The upper half of a folding propeller's hub keeps two blades on their posts and limits how far they fold. z is from the drive's datum, x along the line of the posts; sizes in mm.

- Lower hub: floor at z = 12.9, 22.4 x 8.3 in plan. Posts 3.0 across at x = ±7.4 reach z = 17.4. A central boss, 3.3 across, ends at z = 15 and takes a 1.4 x 4 screw (head 2.7 across, 1.15 high).
- Blade eyes: 7.8 across, z = 13.0 to 16.7, with a flat 3.3 from the pivot that faces the centre when the blade is straight. Beyond the eyes, the shanks' edges run 3.5 to 4 off the blades' lines. The blades must stop after about 100° either way.
- Each blade pulls its post outward with about 7 N.
- Folded, a neighbour passes at z = 18.65, so nothing may stand higher.
- The owner removes it with a small screwdriver.
- 800,000 a year.

The ceiling at z = 18.65 leaves little height, so the plate is 1.7 mm thick, from z = 16.8 to 18.5, and the screw's head sinks into a 4 mm well with its seat at z = 16. One screw is enough: sockets 0.7 deep over the tips of the posts keep the plate from turning and share the blades' pull.

A central drum, 6.6 across, drops to 0.05 above the lower floor and fits over the boss, so the screw clamps on the boss and never squeezes the blades. The straight blade's flat stays 0.8 from the drum. Four ribs, 1.1 across and 47° off the line of the posts, stand in the way of the blades' shanks and stop the fold.

Everything opens straight up or down, so a plain two-part injection mould does it in ABS. The top edge is rounded by 0.35 for fingers.

The part in build123d (millimetres):

```python
"""Hub plate. One screw in its well holds it on the hub's boss; it comes off upward for a change of blades."""

from math import cos, radians, sin, tan
from build123d import *

DRAFT = 0.6
SIDES = (1, -1)
SMALL_CLEAR = 1.6
SMALL_BOSS = 3.2
HUB_L, HUB_W, HUB_TOP, HUB_PLATE_T, HUB_UNDER, HUB_FLOOR_T = 22.4, 8.3, 18.5, 1.7, 11.3, 1.6
HUB_HOLE = 4
HUB_DRUM = 6.6
HUB_RIB_D, HUB_RIB_ANGLE = 1.1, 47
HUB_SCREW_Z = 16
HUB_BOSS_Z = 15
BLADE_PIVOT = 7.4
BLADE_POST = 3
POST_SINK = 0.7
CUT = Mode.SUBTRACT


def shape(points, r=0, inset=0):
    """A polygon, drawn in by inset, with its corners rounded."""
    with BuildSketch() as sketch:
        with BuildLine():
            Polyline(*points, close=True)
        make_face()
        if inset:
            offset(amount=-inset, kind=Kind.INTERSECTION)
        if r:
            fillet(sketch.vertices(), r)
    return sketch.sketch


def rect(x0, x1, y0, y1, r=0):
    return shape([(x0, y0), (x1, y0), (x1, y1), (x0, y1)], r)


def centred(w, h, r=0):
    return rect(-w / 2, w / 2, -h / 2, h / 2, r)


def pad(plan, z0, z1, angle=0):
    """The plan extruded from z0 to z1; it narrows on the way by the draft angle."""
    with BuildPart() as part:
        extrude(plan.moved(Pos(0, 0, z0)), z1 - z0, dir=(0, 0, 1))
        if angle:
            draft(part.faces().filter_by(lambda f: abs(f.normal_at().Z) < 0.01), Plane((0, 0, z0), z_dir=(0, 0, z1 - z0)), angle)
    return part.part


def turned(profile):
    """A profile in (radius, z), revolved about z."""
    with BuildPart() as part:
        revolve(Plane.XZ * shape(profile), Axis.Z)
    return part.part


def pin(d, z0, z1, angle=DRAFT, tip=0, mouth=0):
    """A round boss or core pin, d across at z0. tip chamfers its far end, mouth flares its root."""
    way, r0, r1 = (1 if z1 > z0 else -1), d / 2, d / 2 - abs(z1 - z0) * tan(radians(angle))
    root = [(r0 + mouth, z0), (r0, z0 + way * mouth)] if mouth else [(r0, z0)]
    end = [(r1, z1 - way * tip), (r1 - tip, z1)] if tip else [(r1, z1)]
    return turned([(0, z0), *root, *end, (0, z1)])


def at_both(*spots):
    return Locations(*[(s * x, y) for x, y in spots for s in SIDES])


def turn(point, angle, origin=(0, 0)):
    a = radians(angle)
    return (origin[0] + point[0] * cos(a) - point[1] * sin(a), origin[1] + point[0] * sin(a) + point[1] * cos(a))


HUB_FLOOR, HUB_CEILING = HUB_UNDER + HUB_FLOOR_T, HUB_TOP - HUB_PLATE_T


def hub_plan():
    return centred(HUB_L, HUB_W, HUB_W / 2 - 0.4)


with BuildPart() as plate:
    add(pad(hub_plan(), HUB_CEILING, HUB_TOP, 2))
    add(pin(HUB_DRUM, HUB_CEILING, HUB_FLOOR + 0.05))
    with Locations(*[turn((s * HUB_DRUM / 2, 0), w * HUB_RIB_ANGLE) for s in SIDES for w in SIDES]):  # the blades' stops
        add(pin(HUB_RIB_D, HUB_CEILING, HUB_FLOOR + 0.05))
    add(pin(HUB_HOLE, HUB_TOP, HUB_SCREW_Z, angle=2), mode=CUT)
    fillet(plate.faces().sort_by(Axis.Z)[-1].edges(), 0.35)
    add([pin(SMALL_CLEAR, HUB_SCREW_Z, HUB_BOSS_Z, angle=0), pin(SMALL_BOSS + 0.25, HUB_FLOOR + 0.05, HUB_BOSS_Z)], mode=CUT)
    with at_both((BLADE_PIVOT, 0)):  # sockets that steady the posts' tips
        add(pin(BLADE_POST + 0.05, HUB_CEILING, HUB_CEILING + POST_SINK, angle=0), mode=CUT)

result = plate.part
```
